Two antennas, a USB port, an off switch and a payload socket share the tail of a quadcopter; one part carries them all. Datum: middle of the frame plate's rear edge, on its top face; x left, y aft, z up, mm.

- Plate: M3 threads at (±10, -5.5), entered from above.
- Antenna sockets: 1/4-36 thread, 12 long, behind a hexagon 8 across flats and 2 thick, at x = ±26, z = -2.7. The hexagons bear at y = 0.5, from the front. Antennas are tightened by hand and must not turn the sockets.
- Three boards, 20 x 6, each on two M2 screws 15 apart, facing aft: USB at z = 5.5, seat y = 8.5; switch at z = -2 and payload at z = -8.2, seats y = 9.5.
- Their leads come from the front, some from below the plate.
- Shell inside: 70 wide, floor at z = -11.4.
- Plugs are pushed in by hand.
- Yearly need: 200.

Everything faces aft, so the part is a bar across the tail with a foot in front and posts behind.

The bar is 64 x 12 mm and 3 mm thick, with a 6.6 mm hole at each end for an antenna socket. Above and below each hole a rib stands 1.6 mm proud. The ribs are 8.3 mm apart and hold the 8 mm hexagon, so tightening an antenna needs no spanner inside the shell.

Two posts, 5.6 mm wide, stand 15 mm apart and carry all three boards on brass inserts. Their upper ends stop 1 mm further forward for the USB board. A plug's push runs down the posts into the bar and on to the foot, which is 2.5 mm thick and lies on the plate.

Between the posts the bar's lower part is cut away, 9.4 mm wide, as a way for the leads.

Printed in PA12 powder with the tail side up, the part needs no supports and no joints.

The part in build123d (millimetres):

```python
"""Antenna bracket. A bar across the tail for the two sockets, with two posts for the switch and the ports.

The origin is the craft's centre, at the height of the arms' top face; the brief's datum lies at (0, 95.5, -4).
"""

import math
from build123d import *

SIDES = (-1, 1)
M3_LOOSE = 3.5
SMALL_INSERT_HOLE = 3
SMALL_INSERT_DEPTH = 4.2
FOOT_T = 2.5
FOOT_R = 4.5
LEAD_IN = 0.4
ARM_T = 4
PLATE_T = 2
MAIN_TOP = -ARM_T
MAIN_UNDER = -ARM_T - PLATE_T
ANTENNA_FOOT_SCREWS = [(s * 10, 90) for s in SIDES]
WALL = 1.6
GAP = 0.3
SEAM = MAIN_UNDER
ANTENNAS = [(s * 26, -6.7) for s in SIDES]  # x, z
SMA_HOLE = 6.6
SMA_AF = 8
SMA_WALL = (96, 99)
TAIL_MODULE, TAIL_PITCH, TAIL_MODULE_Y = (20, 6), 15, 105  # three small boards behind the tail's face
PORT_Z, SWITCH_Z, PAYLOAD_Z = 1.5, SEAM, -12.2
TAIL_MODULE_H = 5.2
USB_MOUTH = (8.34, 2.56, 6.2)
PORT_Y = TAIL_MODULE_Y + TAIL_MODULE_H - USB_MOUTH[2]  # its board stands further in, so that the cover passes its mouth
TAIL_MODULE_SCREWS = [([(s * TAIL_PITCH / 2, z) for s in SIDES], y) for z, y in ((PORT_Z, PORT_Y), (SWITCH_Z, TAIL_MODULE_Y), (PAYLOAD_Z, TAIL_MODULE_Y))]


def both(half):
    """The corners of a symmetric outline from those of its left half."""
    return [*half, *((-c[0], *c[1:]) for c in reversed(half) if c[0])]


def outline(corners, inset=0.0):
    """A sketch through corners (x, y) or (x, y, radius), its sides moved in by inset."""
    points = [Vector(c[:2]) for c in corners]
    turn = math.copysign(1, sum(a.cross(b).Z for a, b in zip(points, points[1:] + points[:1])))
    bends = []
    for k, (p, c) in enumerate(zip(points, corners)):
        a, b = (p - points[k - 1]).normalized(), (points[(k + 1) % len(points)] - p).normalized()
        p += Vector(0, 0, turn).cross(a + b) * (inset / (1 + a.dot(b)))
        r = max(c[2] - inset * math.copysign(1, turn * a.cross(b).Z), 0.4) if c[2:] and c[2] else 0
        run = r * a.cross(b).length / (1 + a.dot(b))
        bends.append((p - a * run, p + b * run, a, r))
    with BuildSketch() as sketch:
        with BuildLine():
            for k, (start, end, heading, r) in enumerate(bends):
                Line(bends[k - 1][1], start)
                if r:
                    TangentArc(start, end, tangent=heading)
        make_face()
    face = sketch.face()
    return face if face.normal_at().Z > 0 else -face


def across(y):
    """The plane across the craft at y, with x and z as its axes."""
    return Plane.XZ.offset(-y)


def block(x0, x1, y0, y1, z0, z1):
    return Solid.make_box(x1 - x0, y1 - y0, z1 - z0, Plane((x0, y0, z0)))


def paired(solid):
    return [solid, solid.mirror(Plane.YZ)]


MIN_Z = (Align.CENTER, Align.CENTER, Align.MIN)


def on_level(points, z, flip=False):
    """Places at one height, looking up or down."""
    return [Pos(x, y, z) * Rot(180 * flip, 0, 0) for x, y in points]


def on_station(points, y, way):
    """Places across the craft, looking aft (1) or forward (-1)."""
    return [Pos(x, y, z) * Rot(-90 * way, 0, 0) for x, z in points]


def led_in(d, depth):
    """A hole with a lead-in."""
    return CounterSinkHole(d / 2, d / 2 + LEAD_IN, depth, 90)


(x, z), (y0, y1), (foot_x, foot_y), rim = ANTENNAS[1], SMA_WALL, ANTENNA_FOOT_SCREWS[1], 6
inner, outer, low = (TAIL_PITCH - 5.6) / 2, (TAIL_PITCH + 5.6) / 2, PAYLOAD_Z - 2.8
with BuildPart() as bracket:
    with BuildSketch(across(y1)):
        with Locations((0, z)):
            RectangleRounded(2 * (x + rim), 2 * rim, 1.5)
    extrude(amount=y1 - y0)
    extrude(Plane.XY.offset(MAIN_TOP) * outline(both([(foot_x + 5, foot_y - FOOT_R, 3), (foot_x + 8, y0)])), FOOT_T)
    add(paired(block(inner, outer, y1 - 1, PORT_Y, low, PORT_Z + 2.8)))
    add(paired(block(inner, outer, PORT_Y, TAIL_MODULE_Y, low, SWITCH_Z + TAIL_MODULE[1] / 2)))
    add(block(-inner, inner, y0, y1, low, MAIN_UNDER), mode=Mode.SUBTRACT)  # the leads' way
    with Locations(*[place for pair, y in TAIL_MODULE_SCREWS for place in on_station(pair, y, 1)]):
        led_in(SMALL_INSERT_HOLE, SMALL_INSERT_DEPTH)
    with Locations(*on_level(ANTENNA_FOOT_SCREWS, MAIN_TOP)):
        Hole(M3_LOOSE / 2, FOOT_T)
    with Locations(*on_station(ANTENNAS, y0, -1)):
        led_in(SMA_HOLE, y1 - y0)
        rib = rim - (SMA_AF + GAP) / 2  # ribs keep each socket's hexagon from turning
        with GridLocations(0, 2 * rim - rib, 1, 2):
            Box(SMA_AF, rib, WALL, align=MIN_Z)

result = bracket.part
```
